This part runs down the outside of the thigh in a powered suit and carries the knee drive. Datum: the knee axis and the drive's seating face; x points down the leg, with angles anticlockwise seen from outside the right leg. The left leg is the mirror image. The drive has an 84 mm spigot, 8 mm long, M5 threads at 48 mm radius at 5, 65, 185 and 245°, and a 5 mm dowel at 305°. A 9 mm pin on the shin sweeps from 0 to −120° at 58 mm radius and must stop there. Inside, the hip's link is 60 mm wide, with 6 mm slots at y = ±17 centred on x = −240, for ±30 mm of setting. A bracket bolts on at x = −130 and −108, y = ±17. Outside, a box bolts on at x = −160 and −100, y = 0. The knee gives up to 75 N m. Twenty a year.

Everything bolts flat to one face or the other, so a plate does the job: 8 mm 6061-T6, laser cut, with the drive's seat and holes machined in one set-up. Every feature goes right through, so the same plate is turned over for the left leg.

Eight millimetres matches the spigot's length and gives M5 threads 1.6 diameters deep, so no nuts are needed inside against the leg.

The ring is 136 mm across. The pin runs in a 10 mm arc slot with 5 mm of metal outside it. The slot's ends stop the knee half a degree past its range, at 75/0.058 = 1.3 kN.

The neck is 60 mm wide, like the link it laps, and reaches x = −272. Across a pair of threaded holes its section modulus is about 4,000 mm³, so 75 N m gives 19 MPa. Fillets of 12 mm ease the neck into the ring. Four M5 threads take the lap, four the bracket and two the box.

The part in build123d (millimetres):

```python
"""Thigh link."""

import math
from collections import namedtuple
from build123d import *

UPPER_ARM = 280
THIGH = 400
DRUM_LEAD, DRUM_DROP = 42, 59  # shoulder axis ahead of and below the lug
RANGE = {"spine": (0, 60), "shrug": (0, 46), "swing": (-60, 40), "tilt": (-40, 45), "shoulder": (-30, 145), "elbow": (0, 120),
         "splay": (-15, 31), "abduction": (-12, 30), "hip": (-15, 115), "knee": (0, 120), "ankle": (-25, 25), "release": (0, 180)}
PITCH = {3: 0.5, 4: 0.7, 5: 0.8, 6: 1, 8: 1.25}
TAP_DRILL = {3: 2.5, 4: 3.3, 5: 4.2, 6: 5, 8: 6.8}
CLEARANCE = {3: 3.4, 4: 4.5, 5: 5.5, 6: 6.6, 8: 8.5}
SUNK_HEAD = 2.24  # ISO 10642, times the thread
DRILL_POINT = 118
LEAD_IN = 0.5
DOWN = (0, 0, -1)
Drilling = namedtuple("Drilling", "kind d places way depth through", defaults=[True])


def polar(r, angle, centre=(0, 0)):
    return centre[0] + r * math.cos(math.radians(angle)), centre[1] + r * math.sin(math.radians(angle))


def grid(xs, ys):
    return [(x, y) for x in xs for y in ys]


def at_z(z, points):
    return [(x, y, z) for x, y in points]


SPIGOT_D = 84
MOUNT_SCREWS = [polar(48, angle) for angle in (60, 120, 240, 300)]
MOUNT_DOWEL = [(48, 0)]
DOWEL_D = 5
ARM_T, LEG_T, LINK_W, RING_PLATE_D = 6, 8, 60, 136
SOCKET_ANGLE = {"shoulder": 208, "elbow": 225, "hip": 320, "knee": 305}
STOP_R = 58
STOP_SLOT_W = 10
LAP_Y = 17
ARM_LAP = (122, 160)
ARM_NECK = 100
LEG_LAP = (143, 177)
LEG_NECK = 128
TRAY_SCREWS = grid([-160, -100], [0])
LUG_H = 20
LUG_SCREW_Y = 22
LUG_DOWEL_Y = 10
ANCHOR_Y = 38
SPLAY_Z = 92
HIP_LUG_L = 50
HIP_LUG_H = 27
HIP_LUG_SCREWS, HIP_LUG_DOWELS = grid([-9, 9], [-8.5, 8.5]), grid([-19, 19], [0])
BRACKET_ROWS = (270, 292)


def corners(path, closed=False):
    """For each point of a path of (x, y[, radius]): where its rounding begins and ends, and the turn there (left is positive)."""
    spots, found = [Vector(p[0], p[1]) for p in path], []
    for k, here in enumerate(spots):
        if not closed and k in (0, len(spots) - 1):
            found.append((here, here, 0))
            continue
        come, go = (here - spots[k - 1]).normalized(), (spots[(k + 1) % len(spots)] - here).normalized()
        turn = math.atan2(come.cross(go).Z, come.dot(go))
        back = (path[k][2] if len(path[k]) > 2 else 0) * math.tan(abs(turn) / 2)
        found.append((here - come * back, here + go * back, math.degrees(turn)))
    return found


def outline(path):
    """The face inside a closed path of (x, y[, corner radius])."""
    found, edges = corners(path, closed=True), []
    for point, (a, b, _), (following, _, _) in zip(path, found, found[1:] + found[:1]):
        if (b - a).length > 1e-6:
            edges.append(Edge.make_tangent_arc(a, Vector(point[0], point[1]) - a, b))
        if (following - b).length > 1e-6:
            edges.append(Edge.make_line(b, following))
    face = Face(Wire(edges))
    return face if face.normal_at().Z > 0 else -face


def chamfered(section):
    """The points of a section of (radius, z[, chamfer]), with its chamfers cut."""
    points = []
    for k, (r, z, *size) in enumerate(section):
        for other in (section[k - 1], section[(k + 1) % len(section)]) if size else ():
            step = (Vector(other[0], other[1]) - Vector(r, z)).normalized() * size[0]
            points.append((r + step.X, z + step.Y))
        points += [] if size else [(r, z)]
    return points


def half_section(section):
    """A turned piece's half section, ready to revolve about z."""
    return Plane.XZ * outline(chamfered(section))


def drilled_depth(holes):
    """How far the drill's full diameter goes: past the thread or the reamer in a blind hole."""
    return holes.depth + (0 if holes.through else {"tap": 3 * PITCH.get(holes.d, 0), "ream": 1}.get(holes.kind, 0))


def drill_size(holes):
    return {"tap": TAP_DRILL.get(holes.d), "sunk": CLEARANCE.get(holes.d), "ream": round(holes.d - 0.2, 1)}.get(holes.kind, holes.d)


def drill(*patterns):
    """Takes hole patterns out of the piece that is being built."""
    for holes in patterns:
        r, core, deep = holes.d / 2, drill_size(holes) / 2, drilled_depth(holes)
        if holes.kind == "lead":
            wall = [(r + LEAD_IN, 0), (0, r + LEAD_IN)]
        elif holes.kind == "sunk":
            wall = [(r * SUNK_HEAD, 0), (core, r * SUNK_HEAD - core), (core, deep), (0, deep)]
        elif holes.through or holes.kind == "flat":
            wall = [(r, 0), (r, deep), (0, deep)]
        else:
            wall = [(r, 0), (r, holes.depth), *([(core, holes.depth), (core, deep)] if core < r else []), (0, deep + core / math.tan(math.radians(DRILL_POINT / 2)))]
        cutter = Solid.revolve(half_section([(0, 0), *wall]), 360, Axis.Z)
        add([Plane(place, z_dir=holes.way) * cutter for place in holes.places], mode=Mode.SUBTRACT)


def arc_slot(r, width, start, end):
    with BuildSketch() as slot:
        SlotArc(Edge.make_three_point_arc(polar(r, start), polar(r, (start + end) / 2), polar(r, end)), width)
    return slot.face()


LINK_T = {"shoulder": ARM_T, "elbow": ARM_T, "hip": LEG_T, "knee": LEG_T}
STRAIGHT = {"shoulder": -90, "elbow": 0, "hip": -90, "knee": 0}  # where the driven link points on the ring plate at 0 degrees
FLEXES = {"shoulder": 1, "elbow": 1, "hip": 1, "knee": -1}


def link_angle(joint, value):
    return STRAIGHT[joint] + FLEXES[joint] * value


def stop_slot(joint):
    """The stop pin meets the slot's ends half a degree past the drive's range."""
    return arc_slot(STOP_R, STOP_SLOT_W, *sorted(link_angle(joint, value) for value in RANGE[joint]))


def ring_plate_holes(joint):
    clocked = lambda points: [tuple(Vector(p).rotate(Axis.Z, SOCKET_ANGLE[joint])) for p in points]
    t, neck = LINK_T[joint], RING_PLATES[joint]
    return [Drilling("plain", CLEARANCE[5], clocked(MOUNT_SCREWS) + at_z(0, neck.passing), DOWN, t), Drilling("ream", DOWEL_D, clocked(MOUNT_DOWEL), DOWN, t),
            *([Drilling("tap", 5, at_z(0, neck.tapped), DOWN, t)] if neck.tapped else [])]


def lug_dowel_holes(joint):
    """In the ring plates that hang on a lug."""
    dowels = RING_PLATES[joint].dowels
    return [Drilling("ream", DOWEL_D, at_z(0, dowels), DOWN, LINK_T[joint])] if dowels else []


def ring_with(neck):
    with BuildSketch() as plan:
        Circle(RING_PLATE_D / 2)
        add(neck)
        joints = [v for v in plan.vertices() if abs(Vector(v).length - RING_PLATE_D / 2) < 1e-3 and neck.outer_wire().distance_to(v) < 1e-3]
        fillet(joints, 12)
    return plan.face()


def neck_to(x):
    return [(0, LINK_W / 2), (x, LINK_W / 2, 8), (x, -LINK_W / 2, 8), (0, -LINK_W / 2)]


LUG_SCREWS = grid([-DRUM_LEAD - LUG_SCREW_Y, -DRUM_LEAD + LUG_SCREW_Y], [DRUM_DROP])
ANCHOR_AT = (-DRUM_LEAD - ANCHOR_Y, DRUM_DROP)
BRACKET_SCREWS = grid(BRACKET_ROWS, [-LAP_Y, LAP_Y])
Neck = namedtuple("Neck", "path tapped dowels passing", defaults=[[], []])  # the outline that is added to the ring, and its holes for M5 threads, dowels and M5 screws
EAR_X, EAR_TOP = HIP_LUG_L / 2 + 3, SPLAY_Z + HIP_LUG_H / 2 + 2
RING_PLATES = {
    "shoulder": Neck([(0, 10), (0, DRUM_DROP + 6), (-12, DRUM_DROP + LUG_H / 2, 12), (ANCHOR_AT[0] - 7, DRUM_DROP + LUG_H / 2, 9), (ANCHOR_AT[0] - 7, DRUM_DROP - LUG_H / 2 + 2, 9), (-70, DRUM_DROP - LUG_H / 2 - 3, 9), (-50, 10)],
                     LUG_SCREWS + [ANCHOR_AT], grid([-DRUM_LEAD - LUG_DOWEL_Y, -DRUM_LEAD + LUG_DOWEL_Y], [DRUM_DROP])),
    "elbow": Neck(neck_to(ARM_NECK - UPPER_ARM), grid([x - UPPER_ARM for x in ARM_LAP], [-LAP_Y, LAP_Y]) + TRAY_SCREWS),
    "hip": Neck([(EAR_X, 0), (EAR_X, EAR_TOP, 6), (-EAR_X, EAR_TOP, 6), (-EAR_X, 0)], [], *([(x, SPLAY_Z + y) for x, y in points] for points in (HIP_LUG_DOWELS, HIP_LUG_SCREWS))),
    "knee": Neck(neck_to(LEG_NECK - THIGH), [(x - THIGH, y) for x, y in grid(LEG_LAP, [-LAP_Y, LAP_Y]) + BRACKET_SCREWS] + TRAY_SCREWS)}
joint = "knee"

with BuildPart() as plate:
    extrude(ring_with(outline(RING_PLATES[joint].path)), -LINK_T[joint])
    Hole(SPIGOT_D / 2)
    extrude(stop_slot(joint), -LINK_T[joint], mode=Mode.SUBTRACT)
    drill(*ring_plate_holes(joint), *lug_dowel_holes(joint))

result = plate.part
```
